- Body of a wrist joint in a robot arm: holds motor and reducer, and joins them to the next link at a right angle. Datum: where the joint's axis z (toward its cap) crosses the link's axis x.
- Output: a turning collar, 86 diameter, starts at z -46.5, and carries a wear ring, 85 diameter and 1 thick, up to z -45.5; a shaft seal of 82 x 7 sits just inside.
- Reducer: 80 diameter. It is clamped with the motor's carrier against a face at z -13.5 by twelve M3 on a 74 circle, put in from the output. Carrier pilot 66.9; screws reach 6 mm past that face.
- Drive board of 66 diameter on the cap side.
- Cap: 86 diameter, on a plane through z 32, tilted 17° and higher toward the link.
- Link: spigot of 71.9 x 12 with its shoulder at x 59; six radial M4, 4 mm pin. A flat ring of 80 bore covers the screws.
- Wires pass from the cap side to the link.
- 50 N m peak. Splash and dust. 120 a year.

Two hollow cylinders meet in a T. Milled from solid, most of the block would be chips; a die needs far more than 120 a year. A sand casting in A356 with one core gives the shape, and only the fits are milled.

The barrel is 86 outside. Its wall is 4.5 mm on the cap side, where the bore is 77, and 2.7 mm round the reducer. Inside the stub the core reaches in to 85 diameter, so there only 4 and 2.2 mm are left. An 8 mm inner flange with a 67 pilot bore carries reducer and motor. Twelve M3 threads go right through it, and at 50 N m each screw's share is 50 / (12 x 0.037) = 113 N.

At the output the seal's seat is bored to 82. That leaves only 2 mm of wall, but over just 7.5 mm of length.

The stub is 82 outside. Its socket is 72, with a band turned down to 80 for the flat ring, which leaves 4 mm for the M4 countersinks. A rounded window, 32 wide, lets the wires from the board into the stub above the flange.

The model, in CadQuery:

```python
"""Small housing."""

import math
import cadquery as cq

CAP_SLANT = 17
COLLAR = 2.5
WEAR_GAP = 1.2
WEB = 5
PIN_D = 4
PIN_SLOT = 7
OUTPUT_SEAT = 7.5

# z runs along the joint's axis from the output to the cap, x along the stub, whose axis is at z = 0
barrel, bore, mouth, out, top, slant = 86, 77, 80.6, 49, 66, 32
stub, stub_d, band, socket, spigot = 59, 82, 80, 72, 12
window = (32, 25)
reducer_l = 26.5  # size 17
ring_pcd, screws, screw = 74, 12, 3
adapter, flange, pilot = 4, 8, 67
output_seal = 82
radial_clear, radial_head = 4.5, 8.96  # M4, ISO10642

end = -out + COLLAR + WEAR_GAP  # the housing's open end
spline = -out + WEB  # the reducer's output face
back = spline + reducer_l
seat = back + adapter  # the housing's inner flange
shoulder = end + OUTPUT_SEAT

# The seams of the cylinders lie away from the curved joints that are rounded
along_stub = cq.Plane(origin=(0, 0, 0), xDir=(0, 0, -1), normal=(1, 0, 0))
from_end = cq.Plane(origin=(0, 0, end), xDir=(-1, 0, 0), normal=(0, 0, 1))
UP = (True, True, False)


def blend_stub(casting, radius):
    """Rounds the curved seam between a barrel and its stub."""
    return casting.edges().filter(lambda e: e.geomType() == "BSPLINE").fillet(radius)


def housing_skin():
    skin = cq.Workplane(from_end).cylinder(barrel - end, barrel / 2, centered=UP)
    skin = skin.union(cq.Workplane(along_stub).cylinder(stub, stub_d / 2, centered=UP))
    return blend_stub(skin, 3)


def stub_room():
    """The cored hollow of the stub, and the cable window from it into the barrel."""
    room = cq.Workplane(along_stub).cylinder(stub, (socket - 4) / 2, centered=UP)
    room = room.cut(cq.Workplane(from_end).cylinder(barrel - end, (bore + 8) / 2, centered=UP))
    room = blend_stub(room, 2)
    low = seat + flange + 1
    opening = (
        cq.Workplane("YZ", origin=(bore / 2 - 12, 0, (low + window[1]) / 2))
        .rect(window[0], window[1] - low)
        .extrude((barrel - bore) / 2 + 16)
        .edges("|X")
        .fillet(8)
    )
    return room.union(opening)


def machined_socket(casting):
    """Bore, the band for the flat ring, the pin's slot and six countersunk holes."""
    r, deep = socket / 2, spigot + 0.5
    socket_bore = (
        cq.Workplane("XY", origin=(stub, 0, 0))
        .polyline([(1, 0), (1, r + 1.5), (-0.5, r), (-deep, r), (-deep, 0)])
        .close()
        .revolve(360, (0, 0, 0), (1, 0, 0))
    )
    ring = (
        cq.Workplane("YZ", origin=(stub - spigot, 0, 0))
        .circle(band / 2 + 10)
        .circle(band / 2)
        .extrude(spigot + 1)
    )
    pin_slot = cq.Workplane("XY").box(PIN_SLOT + 1, (band - socket) / 2 + 2, PIN_D + 0.1).translate(
        (stub + (1 - PIN_SLOT) / 2, (socket + band) / 4, 0)
    )
    casting = casting.cut(socket_bore).cut(ring).cut(pin_slot)

    hole_r, mouth_r = radial_clear / 2, (radial_head + 0.6) / 2
    depth = (band - socket) / 2 + 0.5
    hole = (
        cq.Workplane("XY", origin=(stub - spigot / 2, band / 2, 0))
        .polyline([(0, -depth), (hole_r, -depth), (hole_r, hole_r - mouth_r), (mouth_r + 0.3, 0.3), (0, 0.3)])
        .close()
        .revolve(360, (0, 0, 0), (0, 1, 0))
    )
    for k in range(6):
        casting = casting.cut(hole.rotate((0, 0, 0), (1, 0, 0), 30 + 60 * k))
    return casting


def housing():
    r, seal = pilot / 2, output_seal / 2

    # The plane in which the housing meets its cap
    a = math.radians(CAP_SLANT)
    slanted = cq.Plane(
        origin=(0, 0, slant),
        xDir=(math.cos(a), 0, math.sin(a)),
        normal=(-math.sin(a), 0, math.cos(a)),
    )
    above = cq.Workplane(slanted).box(3 * barrel, 2 * barrel, 2 * barrel, centered=UP)

    inside = (
        cq.Workplane("XZ")
        .polyline([
            (0, end), (seal + 0.5, end), (seal, end + 0.5), (seal, shoulder),
            (mouth / 2, shoulder), (mouth / 2, seat), (r + 0.5, seat), (r, seat + 0.5),
            (r, seat + flange), (bore / 2, seat + flange), (bore / 2, top), (0, top),
        ])
        .close()
        .revolve(360, (0, 0, 0), (0, 1, 0))
    )

    casting = housing_skin().cut(above).cut(inside).cut(stub_room())
    casting = machined_socket(casting)

    # The screws that hold the flexspline
    housing_holes = (
        cq.Workplane("XY", origin=(0, 0, seat - 0.5))
        .polarArray(ring_pcd / 2, 180 / screws, 360, screws)
        .circle(screw / 2)
        .extrude(flange + 0.5)
    )
    return casting.cut(housing_holes)


result = housing()
```
